This is the upper half of a toy's light propeller, which turns at 735 rpm within a child's reach. Datum: the spin axis and the seam with the lower half.

- The lower half's outline at the seam: a bar 84 × 10.4 mm with rounded ends, a 22.4 mm round hub, and a pod on each side of the hub, 17 mm long and reaching 16.2 mm from the axis.
- Screws come up from below at ±37.4 mm along the bar: 2.2 × 6.5 mm tapping, entering through a 1.3 mm floor whose top is 3.8 mm below the seam. The lower half has a 4.7 mm socket above each. The seam is cemented too.
- A lamp strip 6.8 mm wide lies in one arm, its top 0.3 mm above the seam.
- An upright red 3 mm LED sits on the axis, its flange 7.8 mm above the seam and its tip at 13. This half holds it.
- Another red LED lies in one pod, up to 3.1 mm above the seam.
- The lower half's socket for the drive stem, 10.2 mm round, stands on the axis up to 3.1 mm above the seam.
- Light must show through everywhere. Children grab it, and parcels land on it.
- Make 200,000 a year.

Light has to pass and knocks have to be survived, so this is untinted clear PC, with 1.2 mm walls. The blue tint of the toy's other lenses would fail the two red LEDs: blue absorbs most of their light. The price is looks: the propeller doesn't match those lenses, and the lamp strip shows through. The lying LED shines through both halves, so the lower half's designer is asked for the same untinted PC. The outline follows the lower half, and the heights follow what lies inside. The bar rises 3 mm over the lamp strip, the pods 5.6 mm over the lying LED, and the dome 14.5 mm over the upright one. All the tops are rounded, since fingers will meet them.

The bar is too shallow for a screw: 3 mm less its skin leaves 2 mm of thread. So a 4.4 mm boss at each tip runs 3.8 mm past the seam, down to the floor of the lower half's socket. That gives a 5.8 mm pilot hole, and the boss locates the two halves as well.

A 5.2 mm socket with a 3.06 mm bore hangs from the dome and holds its LED. Everything draws along the spin axis, so a polished two-plate mould makes it.

The model, in build123d:

```python
"""Propeller top, of untinted clear PC for its red lamps, built lying: the spin axis is y, up is toward -y (the front), and the seam is at y = 0."""

import functools
from collections import namedtuple
from math import atan2, cos, radians, sin, tan
from build123d import *

FRONT = -1
DRAFT, PIN_DRAFT, SHUT_OFF = 1, 0.6, 3.5  # degrees: walls, bosses and bores, steel on steel
HEAD_H = 1.8
PILOT, CLEAR, BOSS, WELL, TUBE = 1.8, 2.4, 4.4, 4.6, 7.2
SPIGOT, SEAT = 1, 1.3  # a boss ends SPIGOT beyond TIP_MATE; SEAT is the floor under the screw's head
LAMP_D = 3
BLADE_Z, SPAN, BLADE_W, PROP_WALL = 174, 84, 10.4, 1.2
DOME_D, DOME_H, BOWL_H, BLADE_UP, BLADE_DOWN = 22.4, 14.5, 4, 3, 2.4
POD = [(-8.5, 8, 2.5), (8.5, 8, 2.5), (8.5, 16.2, 3.4), (-8.5, 16.2, 3.4)]
POD_H, TIP_SCREW, TIP_MATE = 5.6, 37.4, 2.8
DOME_LAMP, FLOOR_LAMP = 7.8, (-0.5, -1.2, -12.4)
STRIP_FROM = 6
STRIP_TO = 34.4
STRIP_Y = 0.5
STEM_D = 7.9
STEM_BORE = 5.3
STEM_TOP = 176
STEM_KEY = 2
GLUE_GAP = 0.05
STEM_FLANGE = 157


def rect(x0, x1, z0, z1, r=0):
    return [(x0, z0, r), (x1, z0, r), (x1, z1, r), (x0, z1, r)]


def turned(corners, angle, origin=(0, 0)):
    c, s = cos(radians(angle)), sin(radians(angle))
    return [(origin[0] + x * c - z * s, origin[1] + x * s + z * c, r) for x, z, r in corners]


def bends(corners, closed=True):
    """Each corner with the directions into and out of it, and the angle between them."""
    points = [Vector(x, z) for x, z, _ in corners]
    ways = [(b - a).normalized() for a, b in zip(points, points[1:] + points[:1])]
    if not closed:
        ways = ways[:-1] + [ways[-2]]
    for p, a, b, corner in zip(points, [ways[-1] if closed else ways[0]] + ways, ways, corners):
        yield p, a, b, atan2(a.cross(b).Z, a.dot(b)), corner[2]


def inset(corners, by, closed=True):
    """The outline moved inward."""
    moved = []
    for p, a, b, turn, r in bends(corners, closed):
        q = p + Vector(-a.Y - b.Y, a.X + b.X) * (by / (1 + a.dot(b)))
        moved.append((q.X, q.Y, r and max(r - by * (1 if turn > 0 else -1), 0.4)))
    return moved


def spans(corners):
    """The lines and arcs round an outline, as control points with weights."""
    knees = list(bends(corners))
    runs = [r * tan(abs(turn) / 2) for *_, turn, r in knees]
    fits = [min(1, ((knees[k - 1][0] - knees[k][0]).length - 0.2) / max(runs[k - 1] + runs[k], 0.01)) for k in range(len(knees))]
    runs = [run * min(fits[k], fits[(k + 1) % len(knees)]) for k, run in enumerate(runs)]
    out = []
    for k, (p, a, b, turn, _) in enumerate(knees):
        out.append([(knees[k - 1][0] + a * runs[k - 1], 1), (p - a * runs[k], 1)])
        if runs[k]:
            out.append([(p - a * runs[k], 1), (p, cos(turn / 2)), (p + b * runs[k], 1)])
    return out


def face(corners):
    edges = [Edge.make_line(s[0][0], s[1][0]) if len(s) == 2 else Edge.make_tangent_arc(s[0][0], s[1][0] - s[0][0], s[2][0]) for s in spans(corners)]
    flat = Face(Wire(edges))
    return flat if flat.normal_at().Z > 0 else -flat


def block(corners, y0, y1, taper=DRAFT):
    """An outline extruded from y0 to y1; it narrows on the way."""
    if taper < 0:
        return block(inset(corners, abs(y1 - y0) * tan(radians(taper))), y1, y0, -taper)
    way = Vector(0, 0, abs(y1 - y0))
    body = Plane.XZ * (Solid.extrude_taper(face(corners), way, taper) if taper else Solid.extrude(face(corners), way))
    return Pos(0, y0, 0) * (body.mirror(Plane.XZ) if y1 > y0 else body)


def rod(start, way, d, length, taper=0):
    plane = Plane(start, z_dir=way)
    return Solid.make_cone(d / 2, d / 2 - length * tan(radians(taper)), length, plane) if taper else Solid.make_cylinder(d / 2, length, plane)


def post(at, d, y0, y1, taper=PIN_DRAFT):
    """A round along y, of diameter d at y0; it narrows toward y1, or widens if the taper is negative."""
    return rod((at[0], y0, at[1]), (0, y1 - y0, 0), d, abs(y1 - y0), taper)


def pad(corners, depth, edge, side, wall=0, full=1.5):
    """A cushion that rises from the parting to a flat top at depth, drawn in by edge (x, z) or (x, bottom, top); the higher full, the squarer. With wall: the room inside it."""
    corners, depth = inset(corners, wall), depth - wall
    xs, zs, _ = zip(*corners)
    middle, half = Vector(min(xs) + max(xs), min(zs) + max(zs)) / 2, Vector(max(xs) - min(xs), max(zs) - min(zs)) / 2
    lean = depth * tan(radians(SHUT_OFF))
    wide, low, high = (max(e - wall, lean + 0.5) for e in (edge[0], edge[1], edge[-1]))
    rows = [(0, 0, 0, 1, 0), (lean, lean, depth, full, 0), (wide, (low + high) / 2, depth, 1, (low - high) / 2)]
    place = lambda p, row: (p.X - (p.X - middle.X) * row[0] / half.X, side * row[2], p.Y - (p.Y - middle.Y) * row[1] / half.Y + row[4])
    ring = spans(corners)
    sides = [Face.make_bezier_surface([[place(p, row) for p, _ in s] for row in rows], [[w * row[3] for _, w in s] for row in rows]) for s in ring]
    ends = [Face(Wire([Edge.make_bezier(*[place(p, row) for p, _ in s], weights=[w for _, w in s]) for s in ring])) for row in rows[::2]]
    return Solid(Shell(sides + ends))


def dome(at, r, depth, rise, side, wall=0):
    """A round lobe on the parting, whose last rise is domed."""
    r, depth, rise = r - wall, depth - wall, max(rise - wall, 0.5)
    waist = r - (depth - rise) * tan(radians(1.5))
    with BuildLine() as section:
        Polyline((0, depth), (0, 0), (r, 0), (waist, depth - rise))
        Bezier((waist, depth - rise), (waist - rise * tan(radians(1.5)), depth), (0, depth), weights=[1, 0.75, 1])
    body = Solid.revolve(Face(section.wire()), 360, Axis.Y).rotate(Axis.Y, 97)
    return Pos(at[0], 0, at[1]) * (body if side > 0 else body.mirror(Plane.XZ))


def union(first, *rest):
    return first.fuse(*rest).solid()


def beyond(side, y=0):
    """All that lies on that side of y."""
    return Solid.make_box(500, 100, 500, Plane((-250, y if side > 0 else y - 100, -150)))


Form = namedtuple("Form", "side skin room inside cored outside")


def screw_boss(at, mate, root, floor, d=BOSS):
    """The front half of a screwed joint: a boss from root to SPIGOT beyond mate, and its pilot hole."""
    top = mate + SPIGOT
    boss = [post(at, BOSS, top, root, -PIN_DRAFT)] if d == BOSS else [post(at, d, mate, root, -PIN_DRAFT), post(at, BOSS, top, mate - 1, 0)]
    return boss, [post(at, PILOT, top + 0.2, floor)]


def gather(lists, found):
    for into, more in zip(lists, found):
        into += more


def propeller_bodies(side, wall=0):
    bar, hub, pods = (BLADE_UP, DOME_H, POD_H) if side == FRONT else (BLADE_DOWN, BOWL_H, BLADE_DOWN + 0.4)
    return [dome((0, 0), DOME_D / 2, hub, DOME_D / 2 if side == FRONT else 2.2, side, wall), pad(rect(-SPAN / 2, SPAN / 2, -BLADE_W / 2, BLADE_W / 2, 4.6), bar, (2.6, 2.6), side, wall, 1),
            pad(POD, pods, (2.8, 2.8), side, wall, 1), pad(turned(POD, 180), pods, (2.8, 2.8), side, wall, 1)]


@functools.cache
def propeller_form(side):
    """Built lying: the top is the front half, the base the rear one. Their seam is cemented, which makes each blade a closed beam."""
    skin, room, inside, cored, outside = propeller_bodies(side), propeller_bodies(side, PROP_WALL), [], [], []
    seat, centre = TIP_MATE + SPIGOT + SEAT, (0, 0)
    for at in ((TIP_SCREW, 0), (-TIP_SCREW, 0)):
        if side == FRONT:
            gather((inside, cored), screw_boss(at, TIP_MATE, -BLADE_UP, 1 - BLADE_UP))
        else:
            skin.append(post(at, TUBE, 0, seat + HEAD_H, 2))
            outside.append(post(at, WELL, seat, seat + HEAD_H + 0.2, -PIN_DRAFT))
            room.append(post(at, BOSS + 0.3, 0, TIP_MATE + SPIGOT))
            cored.append(post(at, CLEAR, 0, seat + 0.2, 0))
    if side == FRONT:  # socket of the dome's lamp
        inside.append(post(centre, LAMP_D + 2.2, -DOME_LAMP - 1, -DOME_H, -DRAFT))
        cored.append(post(centre, LAMP_D + 0.06, -DOME_LAMP, PROP_WALL - DOME_H + 0.1, 0))
    else:  # socket of the stem with two lugs, saddle of the floor lamp, seats of the strip
        top = BLADE_Z - STEM_TOP
        inside.append(post(centre, STEM_D + 2.2, top - 1.1, BOWL_H, -DRAFT))
        lugs = block(rect(-STEM_D, STEM_D, -STEM_KEY / 2 + 0.05, STEM_KEY / 2 - 0.05), top - 1, top + STEM_KEY, 0)
        outside += [post(centre, stem_d(STEM_TOP) + GLUE_GAP, top, BOWL_H + 1, -PIN_DRAFT).cut(lugs).solid(), post(centre, STEM_BORE, top - 1.3, BOWL_H, 0)]
        x, y, z = FLOOR_LAMP
        inside.append(block(rect(x - 3.2, x - 1.05, z - 2.3, z + 2.3), y, BLADE_DOWN, 0))
        cored.append(rod((x, y, z), (-1, 0, 0), LAMP_D + 0.06, 4))
        inside += [block(rect(u - 0.6, u + 0.6, -BLADE_W / 2 + 0.6, BLADE_W / 2 - 0.6), STRIP_Y, BLADE_DOWN, 0) for u in (STRIP_FROM + 9, STRIP_TO - 2)]
    return Form(side, union(*skin), union(*room), inside, cored, outside)


def stem_d(z):
    return STEM_D - 2 * (z - STEM_FLANGE) * tan(radians(PIN_DRAFT))


form = propeller_form(FRONT)

with BuildPart() as shell:
    add(form.skin)
    add(form.room.cut(*form.inside).solids(), mode=Mode.SUBTRACT)
    if proud := [s for boss in form.inside for s in boss.cut(beyond(form.side)).solids()]:
        add(proud)
    add(form.cored + form.outside, mode=Mode.SUBTRACT)

result = shell.part
```
